- Joins a painting robot's elbow joint to its forearm and carries four motors. 60 a year; washed down, IP65; every kilogram loads the shoulder.
- Datum: joint axis y; the forearm runs along +x at z = 190.
- Reducer: seat at y = 85, pilot 210, flange 250, twelve M10 on 232. Its gear runs in a 78 x 10 bearing from y = 18, a 62 x 7 seal behind it, round a 50 mm cable tube.
- Joint motor: x = −95, z = 0, seat at y = −8, pilot 110, four M8 on 145. It drives a 150 mm wheel in grease.
- Forearm: 240 mm flange at x = 135, eight M8 on 214, two 8 mm dowels. Three 80 mm square motors reach 160 back from it; access from x = −135.
- Stop post: 36 mm spigot at x = 241, z = 42, y = 85; pushed sideways with up to 34 kN, 105 above its seat.
- Joint torque: 2,450 N m peak.
- Small parts: an M32 cable gland into the motor chamber from −y, at x = −88, z = 224; in the face at y = −8 two M10 grease plugs, at x = −10, z = 56 and x = 40, z = 44, and an M6 screw for the harness at x = 0, z = −57; six M5 for the rear cover.
- The forearm's oil drain, an M10 plug with a 5 mm hexagon socket, looks down at x = 208, y = 0, z = 71, and has to be reached with a key.

Two axes cross here at a 190 mm offset. One casting lets both be machined from the same datums. A356 keeps the weight down, and sand casting suits 60 a year and the deep cores.

Inside are two rooms: a gear room with side walls of 12 to 14 mm, and a motor chamber with 9 mm walls. A 9 mm wall between them keeps grease off the motors. The chamber is open at the front and has a 20 mm rim at the rear for a cover.

The stop post stands on a horn cast out toward the forearm. A core hollows it from behind but leaves 47 mm under the post's seat, where the 34 kN come in. Three M12 threads, 28 deep, hold the post's foot, and the spigot bore takes the shear.

That bore is 26 mm deep, because on its +z side only 5 mm of wall is left. If the wall alone stops the post, 17 kN pull on 5 x 25 mm, which is 140 MPa, and A356-T6 breaks at about 230. A spigot 12 long would bring 280 MPa, so the post's designer is asked for one 25 long. The bore leaves 21 mm over the core.

The horn also passes under the forearm's oil drain: its upper wall stands 10 mm under the plug, too close for a key. That wall therefore has a notch at x = 208, 20 mm wide, from its back edge to y = 10. An angled key goes in from behind and turns there.

The gear side has 1.5° of draft, and the seats of the reducer and the joint motor carry 3 mm of stock for milling; the chamber's front and rear faces carry 4 mm at the parting and 2 at their edges. The joint motor's bore has an O-ring groove at its mouth.

The part in FreeCAD (millimetres):

```python
"""Elbow housing. J3 is the elbow joint; the barrel is the end of the forearm that is screwed on here."""

import math
import FreeCAD as App
import Part
from FreeCAD import Vector

FOREARM_UP = 190
DRAFT, STOCK = 1.5, 3  # of the sand castings
BOND = 0.03
PITCH = {3: 0.5, 4: 0.7, 5: 0.8, 6: 1, 8: 1.25, 10: 1.5, 12: 1.75, 16: 2, 20: 2.5}
BEARINGS = {6812: (60, 78, 10)}
GROOVE = (2.6, 1.6)
MOTOR_PILOT, MOTOR_BOLTS = 110, (4, 145)  # 3 kW, 9.55 N m: the joint motor; bolts: count, circle
RV_FLANGE, RV_PILOT, RV_LENGTH, RV_FLANGE_TO, RV_CASE_BOLTS = 250, 210, 73, 50, (12, 232)  # size 100C
WHEEL_TUBE = 50  # on the centre gear of a hollow reducer
J3_Y = 135
ELBOW_Y = J3_Y - RV_FLANGE_TO
J3_MOTOR_AT, J3_MOTOR_Y = (-95, 0), -8
J3_BEARING_Y, J3_SEAL = 18, (50, 62, 7)
ELBOW_PLAN, ELBOW_ROOM = [(0, 0, 136), (*J3_MOTOR_AT, 94)], (8, 66)  # the gear room
J3_STOP_AT = (241, 42)
J3_POST = (36, 135)
J3_SPIGOT = 25  # of the stop post; its bore is 1 deeper
J3_FOOT = [(200, -8, 18), (250, -4, 18), (*J3_STOP_AT, 26), (196, 42, 18)]
J3_FOOT_HOLES = [(x, y) for x, y, _ in J3_FOOT if (x, y) != J3_STOP_AT]
HORN_POCKET, HORN_FLOOR = [(152, -26, 14), (234, 8, 16), (234, 34, 16), (152, 28, 14)], 38  # cored out behind the foot
OIL_X = 208  # the forearm's oil drain, over the horn
CHAMBER = [(76, 4, 27), (76, 64, 27), (0, 50, 48), (-76, 64, 27), (-76, 4, 27), (-64, -74, 27), (0, -74, 30)]  # round the three wrist motors
CHAMBER_X, CHAMBER_Y, CHAMBER_WALL = (-135, 135), min(y - r for y, _, r in CHAMBER), 9
LID_HOLES = [(93, 34), (45, 83), (-45, 83), (-93, 20), (-40, -92), (56, -45)]
BARREL_D = 240
BARREL_HOLES = [(107 * math.cos(math.radians(a + b)), 107 * math.sin(math.radians(a + b))) for a in (0, 90, 180, 270) for b in (-13, 13)]
BARREL_DOWEL, BARREL_DOWELS, BARREL_DOWEL_X = (8, 40), [(0, -108), (0, 108)], 122  # fast in the barrel, they clock the housing
HANGER_SCREW = 57
ELBOW_GLAND = (-88, FOREARM_UP + 34)
J3_PLUGS = [(-10, 56), (40, 44)]
WAY = {"x": Vector(1, 0, 0), "y": Vector(0, 1, 0), "z": Vector(0, 0, 1)}
CENTRE = [(0, 0)]


def point(axis, h, at=(0, 0)):
    """The point at h along an axis; at: its other two coordinates, in the order x, y, z."""
    return Vector(*{"x": (h, at[0], at[1]), "y": (at[0], h, at[1]), "z": (at[0], at[1], h)}[axis])


def polar(r, degrees, at=(0, 0)):
    return at[0] + r * math.cos(math.radians(degrees)), at[1] + r * math.sin(math.radians(degrees))


def ring(bolts, at=(0, 0)):
    count, circle = bolts
    return [polar(circle / 2, 360 * (k + 0.5) / count, at) for k in range(count)]


def shifted(points, by):
    return [(p[0] + by[0], p[1] + by[1], *p[2:]) for p in points]


def oblong(w, h, r, at):
    """The corner circles of a rounded rectangle."""
    x, y = w / 2 - r, h / 2 - r
    return shifted([(-x, -y, r), (x, -y, r), (x, y, r), (-x, y, r)], at)


def hull(axis, h, circles, grow=0):
    """A band stretched round circles (x, y, radius), which are listed anticlockwise."""
    pairs = list(zip(circles, [*circles[1:], circles[0]]))
    outs = [math.degrees(math.atan2(b[1] - a[1], b[0] - a[0]) - math.acos((a[2] - b[2]) / math.dist(a[:2], b[:2]))) for a, b in pairs]
    edges = []
    for k, (a, b) in enumerate(pairs):
        sweep = (outs[k] - outs[k - 1]) % 360
        arc = [point(axis, h, polar(a[2] + grow, outs[k - 1] + sweep * f, a)) for f in (0, 0.5, 1)]
        edges.append(Part.Arc(*arc).toShape())
        edges.append(Part.LineSegment(arc[2], point(axis, h, polar(b[2] + grow, outs[k], b))).toShape())
    return Part.Wire(edges)


def prism(axis, circles, a, b, grow=0):
    return Part.Face(hull(axis, a, circles, grow)).extrude(WAY[axis] * (b - a))


def rod(axis, d, a, b, at=CENTRE):
    return [Part.makeCylinder(d / 2, abs(b - a), point(axis, min(a, b), p), WAY[axis]) for p in at]


def tap(axis, m, mouth, end, at=CENTRE):
    """Blind tapped holes, drilled three pitches deeper than their thread."""
    drilled = end + math.copysign(3 * PITCH[m], end - mouth)
    return rod(axis, m, mouth, end, at) + rod(axis, round(m - PITCH[m], 1), end, drilled, at)


def socket(axis, d, mouth, floor, at=(0, 0), lead=0.5):
    """A bore that fits, with its lead-in chamfer."""
    inward = math.copysign(1, floor - mouth)
    chamfer = Part.makeCone(d / 2 + lead, d / 2, lead, point(axis, mouth, at), WAY[axis] * inward)
    return [chamfer] + rod(axis, d, mouth + inward * lead, floor, [at])


def sealed_socket(axis, d, mouth, floor, at=(0, 0)):
    """A bore that fits, with the groove for an O-ring at its mouth."""
    ledge = mouth + math.copysign(GROOVE[1], floor - mouth)
    return rod(axis, d + 2 * GROOVE[0], mouth, ledge, [at]) + socket(axis, d, ledge, floor, at)


def drafted(axis, circles, parting, *ends, grow=0, edge=0):
    """A cast body that tapers from the parting to each end, where its edge is rounded."""
    body = None
    for end in ends:
        depth = abs(end - parting)
        taper = depth * math.tan(math.radians(DRAFT))
        half = Part.makeLoft([hull(axis, parting, circles, grow), hull(axis, end, circles, grow - taper)], True, True)
        if edge and depth > edge:
            rim = [e for e in half.Edges if all(abs(v.Point.dot(WAY[axis]) - end) < 1e-4 for v in e.Vertexes)]
            half = half.makeFillet(edge, rim)
        body = body.fuse(half).removeSplitter() if body else half
    return body


def ridged(solid, a, b, reach):
    """Trims a body to the machining stock on its faces a and b, which is drafted from the parting."""
    rise = reach * math.tan(math.radians(1.1))
    corners = [Vector(h + s * (STOCK - 1 + rise * (1 - abs(k))), s * k * reach, -2000) for h, s in ((b, 1), (a, -1)) for k in (-1.2, 0, 1.2)]
    return solid.common(Part.Face(Part.makePolygon(corners + corners[:1])).extrude(Vector(0, 0, 4000)))


ON_FOREARM = (0, FOREARM_UP)
rear, front = CHAMBER_X
_, outer, width = BEARINGS[6812]
chamber = shifted(CHAMBER, ON_FOREARM)
motor_seat = (J3_MOTOR_AT[0] + 40, 0)

# casting
flange_h = ELBOW_Y + STOCK
flange_r = (RV_FLANGE + 12) / 2
p = ridged(prism("x", chamber, rear - 10, front - 10), rear, front, 104)
for body in (
    ridged(rod("x", BARREL_D, front - 40, front + 10, [ON_FOREARM])[0], front - 24, front, BARREL_D / 2),
    drafted("y", ELBOW_PLAN, 0, -4, ELBOW_Y - 6, edge=10),
    Part.makeCone(flange_r, flange_r - flange_h * math.tan(math.radians(DRAFT)), flange_h, Vector(0, 0, 0), WAY["y"]),
    drafted("y", [(40, -25, 82), (215, 17, 42)], 0, -3, ELBOW_Y - 7, edge=8),  # horn of the J3 stop
    drafted("y", J3_FOOT, 0, -4, ELBOW_Y + STOCK, grow=-1),
    drafted("y", oblong(216, 136, 18, motor_seat), 0, J3_MOTOR_Y - STOCK),
):
    p = p.fuse(body)
p = p.removeSplitter()

# cores
motors = prism("x", chamber, rear + 20, front + 30, -CHAMBER_WALL)
motors = motors.fuse(prism("x", chamber, rear - 30, rear + 20, -20)).removeSplitter()

gears = prism("y", ELBOW_PLAN, *ELBOW_ROOM, -14)
gears = gears.makeFillet(5, [e for e in gears.Edges if e.BoundBox.YLength < 1])
for tools in (
    rod("y", RV_FLANGE + 10, 55, ELBOW_Y),  # ring for the reducer's screws
    [prism("x", chamber, rear - 60, front)],
    rod("y", 98, 0, J3_BEARING_Y + width + STOCK),
    rod("y", 22, 0, J3_MOTOR_Y + 33, ring(MOTOR_BOLTS, J3_MOTOR_AT)),
):
    gears = gears.cut(tools)
for body in rod("y", WHEEL_TUBE - STOCK, J3_MOTOR_Y - STOCK, ELBOW_Y) + rod("y", RV_PILOT - 2 * STOCK, 54, ELBOW_Y + 30):
    gears = gears.fuse(body)
gears = gears.removeSplitter()

for core in (motors, gears, drafted("y", HORN_POCKET, 0, -20, HORN_FLOOR, edge=6)):
    p = p.cut(core)

# machining
for tools in (
    rod("x", BARREL_D + 4, front, front + 10, [ON_FOREARM]),
    tap("x", 8, front, front - 18, shifted(BARREL_HOLES, ON_FOREARM)),
    rod("x", BARREL_DOWEL[0], BARREL_DOWEL_X - 3, front, shifted(BARREL_DOWELS, ON_FOREARM)),
    [prism("x", chamber, rear - 60, rear, 2)],
    tap("x", 5, rear, rear + 12, shifted(LID_HOLES, ON_FOREARM)),
    rod("y", RV_FLANGE + 20, ELBOW_Y, ELBOW_Y + 10),
    [prism("y", J3_FOOT, ELBOW_Y, ELBOW_Y + 10, 5)],
    tap("y", 10, ELBOW_Y, ELBOW_Y - 18, ring(RV_CASE_BOLTS)),
    tap("y", 12, ELBOW_Y, ELBOW_Y - 28, J3_FOOT_HOLES),
    socket("y", J3_POST[0], ELBOW_Y, ELBOW_Y - J3_SPIGOT - 1, J3_STOP_AT),
    [prism("z", [(OIL_X, -20, 10), (OIL_X, 0, 10)], 40, 70)],  # notch in the horn's upper wall, for the key of the oil drain
    socket("y", RV_PILOT, ELBOW_Y, J3_Y - RV_LENGTH - 2, lead=1),
    socket("y", outer + BOND, J3_BEARING_Y + width + STOCK, J3_BEARING_Y),
    rod("y", 70, J3_BEARING_Y - 2, J3_BEARING_Y),
    rod("y", J3_SEAL[1], J3_BEARING_Y - 2 - J3_SEAL[2], J3_BEARING_Y),
    rod("y", WHEEL_TUBE + 3, -20, J3_BEARING_Y),
    [Part.makeBox(220, J3_MOTOR_Y + 20, 140, Vector(motor_seat[0] - 110, -20, -70))],
    sealed_socket("y", MOTOR_PILOT, J3_MOTOR_Y, J3_MOTOR_Y + 7, J3_MOTOR_AT),
    rod("y", 54, J3_MOTOR_Y, 35, [J3_MOTOR_AT]),
    tap("y", 8, J3_MOTOR_Y, J3_MOTOR_Y + 21, ring(MOTOR_BOLTS, J3_MOTOR_AT)),
    tap("y", 6, J3_MOTOR_Y, J3_MOTOR_Y + 10, [(0, -HANGER_SCREW)]),
    rod("y", 10, J3_MOTOR_Y, 35, J3_PLUGS),
    rod("y", 32, CHAMBER_Y, -60, [ELBOW_GLAND]),
):
    p = p.cut(tools)

result = p.removeSplitter()
Part.show(result)
```
